Thieves put a bar into the gap between the two doors of a vending machine to reach the catches. Close that gap from the service door's side.

Datum: the side face of the service door's steel pan, toward the glass door, and the pan's front face. The pan is 2 mm steel and its side flange is 1,706 mm tall.

The glass door's edge is 18 mm away. Its front face lies 0.5 mm behind the datum, and its corner is bevelled, so that the side begins 3.5 mm back. Catches on that edge start 4 mm back and, with their screws, stand 6.5 mm into the gap. Nuts 11 mm across stand 4 mm proud of the pan's side, centred 31 mm back. A plastic fascia covers everything ahead of the datum.

The service door swings forward first. Allow 2 kN from a bar on any 100 mm. Yearly: 3,000.

What resists a bar is thickness close to the gap, so this is a plain angle of 3 mm S355, laser-cut and folded once. It is welded to the pan's side, because screws could be worked loose, and coated together with the pan.

The long leg is flush with the pan's front and reaches 17 mm. It ends 1 mm short of the glass door's edge, and that slit is too narrow for a bar. Its back lies 3 mm behind the datum, which leaves 1 mm to the catches. Since it lies in front of the catches, it swings away with the service door.

A leg of 18.5 mm would reach right across the gap and 0.5 mm over the glass door's bevel, but clear the bevel by only 0.2 mm: the bevel is 5 mm wide, and 0.5 mm in from the edge it lies 3.2 mm behind the datum. A welded angle of this length isn't that straight, so it would strike the glass door's frame.

The short leg is 16 mm deep. That is enough for the weld and stays 9.5 mm clear of the nuts. The angle runs the flange's full 1,706 mm, so there is no end to start at.

Under 2 kN the free part of the long leg, 14 mm, sees 2,000 x 14 / (100 x 3² / 6) = 187 MPa, against a yield of 355.

The model, in FreeCAD:

```python
"""Door guard. It is welded along the pan's free edge and covers the gap to the glass door, so that no bar gets behind the catches.
The origin is on the floor under the middle of the fascia; y points rearward and z up. The pan's side face lies at x = -92, its front face at y = -48.5."""

from math import sqrt
import FreeCAD as App
import Part
from FreeCAD import Vector

DOOR_Z = (110, 1826)
PAN_X = (-92, 112)
PAN_FRONT = -48.5
GUARD_SHEET, GUARD_LEGS = 3, (17, 16)  # the long leg ends 1 short of the glass door's edge, so that it can't strike the frame

x, (reach, depth) = PAN_X[0], GUARD_LEGS
bottom, top = DOOR_Z[0] + 5, DOOR_Z[1] - 5

# A section of bent sheet; the inside radius is one thickness.
inner = GUARD_SHEET
outer = inner + GUARD_SHEET
centre = Vector(x - outer, PAN_FRONT + outer, bottom)
diagonal = Vector(1, -1, 0) / sqrt(2)

p1 = Vector(x - reach, PAN_FRONT, bottom)
p2 = Vector(centre.x, PAN_FRONT, bottom)
p3 = Vector(x, centre.y, bottom)
p4 = Vector(x, PAN_FRONT + depth, bottom)
p5 = Vector(x - GUARD_SHEET, PAN_FRONT + depth, bottom)
p6 = Vector(x - GUARD_SHEET, centre.y, bottom)
p7 = Vector(centre.x, PAN_FRONT + GUARD_SHEET, bottom)
p8 = Vector(x - reach, PAN_FRONT + GUARD_SHEET, bottom)

section = Part.Wire([
    Part.LineSegment(p1, p2).toShape(),
    Part.Arc(p2, centre + diagonal * outer, p3).toShape(),
    Part.LineSegment(p3, p4).toShape(),
    Part.LineSegment(p4, p5).toShape(),
    Part.LineSegment(p5, p6).toShape(),
    Part.Arc(p6, centre + diagonal * inner, p7).toShape(),
    Part.LineSegment(p7, p8).toShape(),
    Part.LineSegment(p8, p1).toShape(),
])
guard = Part.Face(section).extrude(Vector(0, 0, top - bottom))

result = guard
Part.show(result)
```
